A track pulley hangs on a gearmotor's shaft, and the gearbox must not carry the belt's pull alone. Design the support between them, 400 a year. Measure outboard from the outer face of the 4.76 mm side wall, along the axle. The wall has a 25 mm reamed seat; the gearbox boss fills its inner 2.5 mm. Behind the wall the gearbox has four M4 threads on a 35 mm circle, at 45 degrees. The shaft is 17 mm across up to 13 mm out, then 14.5 mm, and carries a sealed 6801 bearing (12 x 21 x 5) against a shoulder at 15 mm. The hollow pulley turns round your part: 42 mm bore from 5 to 24 mm out, closed beyond. The belt pulls with up to 200 N at 25 mm out. An M5 set screw in the shaft, 8 mm out, is fitted from below. Splash water gets in.

The bearing should sit as far out as the pulley allows, so the part is a flange with a nose. The flange is 46 mm across and 4.5 mm thick, which leaves 0.5 mm to the turning pulley. Four countersunk M4 screws pass through it and the wall into the gearbox, so one set clamps all three and no head stands out.

The countersinks begin 13 mm from the axis and limit the nose to 24.5 mm. It ends at 22.6 mm, 1.4 mm short of the pulley's closed end. Its 21 mm seat takes the bearing at 15 to 20 mm, with a snap-ring groove outboard of it. The belt pulls beyond the bearing, which so carries a little more than 200 N; even at 250 N the nose's root sees 250 x 13/920, under 4 MPa.

It is turned from 6061-T6. A 2 mm pilot enters the wall's seat, and pilot, seat face and bearing bore are cut in one chucking so that they run true. A 5.5 mm hole in the nose's underside admits the set screw and drains water.

CAD program (CadQuery, mm):

```python
"""Drive hub. Its one bearing lies near the belt's middle and takes pull and side thrust; the gearbox is the shaft's second support, with 40 N."""

import cadquery as cq

CLEAR = {3: 3.4, 4: 4.5, 5: 5.5, 8: 8.2}  # clearance holes
LEAD_IN = 0.5  # chamfer on seats and shaft ends
B6801 = (12, 21, 5)
SHOULDER_BORE = 19
TRACK_MOTOR = dict(d=42, gear=42, long=118, boss=25, circle=35, screw=4, shaft=22, flat=16)
HUB_D, HUB_T, HUB_NOSE, HUB_LONG, HUB_PILOT, HUB_SEAT = 46, 4.5, 24.5, 22.6, 2, 15
HUB_RING, HUB_GROOVE = (18.3, 21.8, 1), 1.1  # snap ring SB 21 before the bearing: inside, groove, thickness; width of its groove
SHAFT_SET = 8
SET_SCREW = 5  # hardened, on the flats of the motors' shafts: 7 N m

HUB_SEAT_END = HUB_SEAT + B6801[2]
HUB_SINK, HUB_PILOT_D = 9, TRACK_MOTOR["boss"] - 0.02  # countersink for ISO 10642 M4; pilot in the side plate's reamed seat


def drive_hub_blank():
    pilot = cq.Workplane("XY").circle(HUB_PILOT_D / 2).extrude(-HUB_PILOT)
    nose = cq.Workplane("XY").circle(HUB_NOSE / 2).extrude(HUB_LONG)
    return (
        cq.Workplane("XY")
        .circle(HUB_D / 2)
        .extrude(HUB_T)
        .union(pilot)
        .union(nose)
        .faces("<Z")
        .edges()
        .chamfer(LEAD_IN)
        .faces(">Z")
        .workplane()
        .cboreHole(SHOULDER_BORE, B6801[1], HUB_LONG - HUB_SEAT)
        .faces(">Z")
        .edges()
        .chamfer(LEAD_IN)
    )


groove = cq.Workplane("XY", origin=(0, 0, HUB_SEAT_END)).circle(HUB_RING[1] / 2).extrude(HUB_GROOVE)

# the set screw goes in through this drain, once the shaft lies against its bearing
drain = cq.Workplane("XZ", origin=(0, 0, SHAFT_SET)).circle(CLEAR[SET_SCREW] / 2).extrude(HUB_NOSE)

result = (
    drive_hub_blank()
    .cut(groove)
    .copyWorkplane(cq.Workplane("XY", origin=(0, 0, HUB_T)))
    .polarArray(TRACK_MOTOR["circle"] / 2, 45, 360, 4)
    .cskHole(CLEAR[4], HUB_SINK, 90)
    .cut(drain)
)
```
